- Carries and guides the left side of a drone's drop-in battery. One per aircraft, 40,000 a year.
- Datum: x to the nose, y left, z up from the ground, in mm.
- The pack weighs 12.1 kg and must stand with its underside at z 430. It is centred on x −174, its left face is at y 122, and it lifts straight up.
- A groove 4.6 wide and 6 deep runs up that face at x −158.
- The body beam's inner face is at y 160, with M6 threads at (x −184, z 618) and (x −192, z 581).
- A cable trunk runs forward between these two screws, behind the guide, at about y 143 and z 597; leave it a way through.
- Behind a slanting edge, from (x −217, z 541) to (x −197, z 636), a frame wall stands at y 149.5; stay clear of it.
- Landings reach 3 g. Dust, spray and daily washing.

Half the pack at 3 g is 12.1 × 9.81 × 3 / 2 = 178 N, and it lands on a ledge 60 long and 4 thick that reaches 13.5 mm under the pack. Loaded at mid-reach, the ledge sees about 8 MPa, which is easy for PA6-GF30.

The face stands at y 122.5, half a millimetre off the pack. A rail 4 wide and 5 high runs in the groove with 0.3 mm on each side, so the pack comes down in line.

The guide is injection moulded. Its face is a 3 mm web; above and below the screws it is backed by open cells out to y 147, which gives depth without thick plastic and clears the frame by 2.5 mm. Two bosses cross the remaining gap to the beam, and the cable trunk passes between them, where the web has no cells. Nylon creeps under a screw head, so each boss is bored for a 9 mm metal sleeve, 4 long, and the M6 screws clamp on that.

The model, in CadQuery:

```python
"""Left guide."""

import cadquery as cq

SIDES = (1, -1)
WALL = 2.5  # only sets the cells' inside radius; the web is 3
DRAFT = 1
INSIDE_R = WALL / 2
BODY_HEIGHT, BODY_PITCH = 560, 12
BEAM_Y = 175
BEAM_W = 30
BEAM_REAR = -208
SPIGOT_STATIONS = (16, 41)
SPIGOT_SCREW_Z = 19
BAY_HALF = 150
BATTERY_X = -174
BATTERY_HALF = 122
BATTERY_Z = 430
BATTERY_TOP = 676

BODY = cq.Location((0, 0, BODY_HEIGHT), (0, 1, 0), BODY_PITCH)


def across(y, x=0, z=0):
    """A workplane to sketch x and z at the given y; it extrudes toward -y."""
    return cq.Workplane("XZ", origin=(x, y, z))


def oblong(x0, x1, z0, z1, radius, start, end):
    """A drafted block with rounded corners, from y = start to y = end."""
    sketch = cq.Sketch().rect(x1 - x0, z1 - z0).vertices().fillet(radius)
    return (
        across(start, (x0 + x1) / 2, (z0 + z1) / 2)
        .placeSketch(sketch)
        .extrude(start - end, taper=DRAFT)
    )


GUIDE_FACE, GUIDE_SEAT, GUIDE_SLEEVE = BATTERY_HALF + 0.5, BEAM_Y - BEAM_W / 2, (9, 6.2, 4)
GUIDE_SCREWS = []
for s in SIDES:
    screw = BODY * cq.Location((BEAM_REAR + SPIGOT_STATIONS[0], 0, s * SPIGOT_SCREW_Z))
    px, _, pz = screw.toTuple()[0]
    GUIDE_SCREWS.append((px, pz))

x, low, high = BATTERY_X, BATTERY_Z - 4, BATTERY_TOP - 12
face, web, rim, seat = GUIDE_FACE, GUIDE_FACE + 3, BAY_HALF - 3, GUIDE_SEAT

guide = oblong(x - 38, x + 38, low, high, 5, face, web)
for z0, z1, rows in ((low, 570, 4), (630, high, 1)):
    step = (z1 - z0 - 3) / rows
    sketch = (
        cq.Sketch()
        .rarray(2 * 18.2, step, 2, rows)
        .rect(34.5, step - 2)
        .reset()
        .vertices()
        .fillet(3)
    )
    cells = (
        across(rim, x, (z0 + z1) / 2)
        .placeSketch(sketch)
        .extrude(rim - web, taper=DRAFT)
        .faces("<Y")
        .edges()
        .fillet(INSIDE_R)
    )
    guide = guide.union(oblong(x - 38, x + 38, z0, z1, 5, face, rim)).cut(cells)

bosses = across(web).pushPoints(GUIDE_SCREWS).circle(16.6 / 2).extrude(web - seat, taper=0.6)
bores = (
    across(face)
    .pushPoints(GUIDE_SCREWS)
    .circle(11.6 / 2)
    .extrude(face - (seat - GUIDE_SLEEVE[2]), taper=0.6)
)
sleeves = (
    across(face)
    .pushPoints(GUIDE_SCREWS)
    .circle((GUIDE_SLEEVE[0] + 0.1) / 2)
    .extrude(face - seat)
)
guide = guide.union(bosses).cut(bores).cut(sleeves)

ledge = across(face, x, (low + BATTERY_Z) / 2).rect(60, BATTERY_Z - low).extrude(14, taper=0.6)
rail = oblong(x + 14, x + 18, BATTERY_Z - 1, high - 6, 1.5, face, face - 5)

result = guide.union(ledge).union(rail)
```
